- Tyre for a classroom balancing robot that constantly rolls to and fro on hard floors and thin carpet.
- The axle is 33 mm above the floor.
- Datum: the wheel's mid-plane. The rim is 26 mm wide and 52 mm over its flanges. Two grooves, 48.4 mm across at the bottom and 2.4 mm wide, have their outer sides 11.2 mm from the datum.
- A foam ring, 61 mm outside and 14 mm wide, fills the middle and carries the crown.
- Load 15 N per wheel; it must pass on drive torque up to the limit of grip.
- Fitted by hand, without glue, and replaceable.
- 8,000 a year.

Grip, and a bead that stretches over a flange by hand, call for natural rubber, moulded round a core and stripped off it.

The axle height sets 66 mm outside diameter, and the foam sets 61 mm inside. That leaves 2.5 mm of rubber at the tread ribs and 1.7 mm under the 0.8 mm grooves, thin enough to flex on the foam.

The beads do the holding. Their inner diameter is 47.4 mm, so they sit stretched by 2 % in the rim's grooves. Each is 2.7 mm thick in a 2.4 mm groove, and this 11 % squeeze carries the torque without glue. To fit the tyre, a bead stretches about 10 % over the 52 mm flange.

The tread repeats 25 times round the tyre. Its 1.5 mm ribs run both across and around, so they have edges against slip in both directions. The shoulders are rounded, and two fine rings decorate each sidewall.

CAD program (build123d, mm):

```python
"""Tyre."""

from functools import cache
from build123d import *

TYRE_D, TYRE_W = 66, 26.5
TREAD_PITCHES, TREAD_DEPTH, TREAD_RIB, SHOULDER_R = 25, 0.8, 1.5, 4
SIDEWALL_RINGS, RING_W, RING_DEPTH = (54, 56), 0.6, 0.2
TYRE_INSIDE_D, BEAD_W, BEAD_STRETCH, BEAD_SQUEEZE = 61, 2.4, 0.5, 0.3  # each bead is stretched 2 % and squeezed 11 % in its groove
RIM_D = 52
RIM_W = 26
RIM_FLANGE = 1.8
RIM_SEAT_D = 48.4


def turned(points):
    """A half section of (radius, z) points, to revolve about z."""
    with BuildSketch(Plane.XZ) as section:
        with BuildLine():
            Polyline(*points, close=True)
        make_face()
    return section.sketch


def tread_rib(points):
    """A rib of the tread along (across, around) points."""
    with BuildSketch() as rib:
        with BuildLine():
            Polyline(*points)
            offset(amount=TREAD_RIB / 2, kind=Kind.INTERSECTION)
        make_face()
    return rib.sketch


def tyre_room():
    """Half section of the air inside the tyre and between its beads."""
    bead_in, r = RIM_W / 2 - RIM_FLANGE - BEAD_W, TYRE_INSIDE_D / 2
    side = [(0, bead_in - BEAD_SQUEEZE), (RIM_D / 2 + 0.2, bead_in - BEAD_SQUEEZE), (r - 2, bead_in + 2.4), (r - 0.8, bead_in + 2), (r, bead_in + 0.5)]
    return turned(side + [(a, -z) for a, z in side[::-1]])


@cache
def make_tyre():
    crown, side, floor = TYRE_D / 2, TYRE_W / 2, TYRE_D / 2 - TREAD_DEPTH
    bead, bead_out, edge = RIM_SEAT_D / 2 - BEAD_STRETCH, RIM_W / 2 - RIM_FLANGE, TYRE_W / 2 - 0.45
    with BuildPart() as pitch:  # an S in the middle, a C and a stub on each shoulder
        with BuildSketch(Plane((crown + 1, 0, 0), (0, 0, 1), (1, 0, 0))):
            add(tread_rib([(-5, 2), (-5, -2.9), (1.7, -2.9), (1.7, 0), (-1.7, 0), (-1.7, 2.9), (5, 2.9), (5, -2)]))
            with PolarLocations(0, 2):
                add(tread_rib([(side, 2.7), (8.5, 2.7), (7.7, 1.9), (7.7, -1.9), (8.5, -2.7), (side, -2.7)]))
                add(tread_rib([(10.4, 0), (side, 0)]))
        extrude(amount=-5)
        with BuildSketch(Plane.XZ):
            with BuildLine():
                Polyline((crown - 2.5, edge), (crown - 4, edge), (crown - 4, -edge), (crown - 2.5, -edge))
                for way in (-1, 1):
                    TangentArc((crown, way * 8.4), (crown - 2.5, way * edge), tangent=(0, way))
                Line((crown, -8.4), (crown, 8.4))
            make_face()
        revolve(axis=Axis.Z, mode=Mode.INTERSECT)
    with BuildPart() as tyre:
        wall = [(bead, bead_out), (RIM_D / 2, bead_out + 0.1), (RIM_D / 2, side - 0.5), (RIM_D / 2 + 0.6, side), (floor, side)]
        with BuildSketch(Plane.XZ) as section:
            with BuildLine():
                Polyline(*wall, *[(r, -z) for r, z in wall[::-1]], close=True)
            make_face()
            fillet(section.vertices().group_by(Axis.X)[-1], SHOULDER_R)
        revolve(axis=Axis.Z)
        with PolarLocations(0, TREAD_PITCHES, 180 / TREAD_PITCHES):
            add(pitch.part)
        revolve(tyre_room(), Axis.Z, mode=Mode.SUBTRACT)
        with BuildSketch(Plane.XZ):  # fine rings round both sidewalls
            with Locations(*[(ring / 2, way * side) for ring in SIDEWALL_RINGS for way in (-1, 1)]):
                Polygon((-RING_W / 2, 0), (0, -RING_DEPTH), (RING_W / 2, 0), (0, RING_DEPTH), align=None)
        revolve(axis=Axis.Z, mode=Mode.SUBTRACT)
    return tyre.part


result = make_tyre()
```
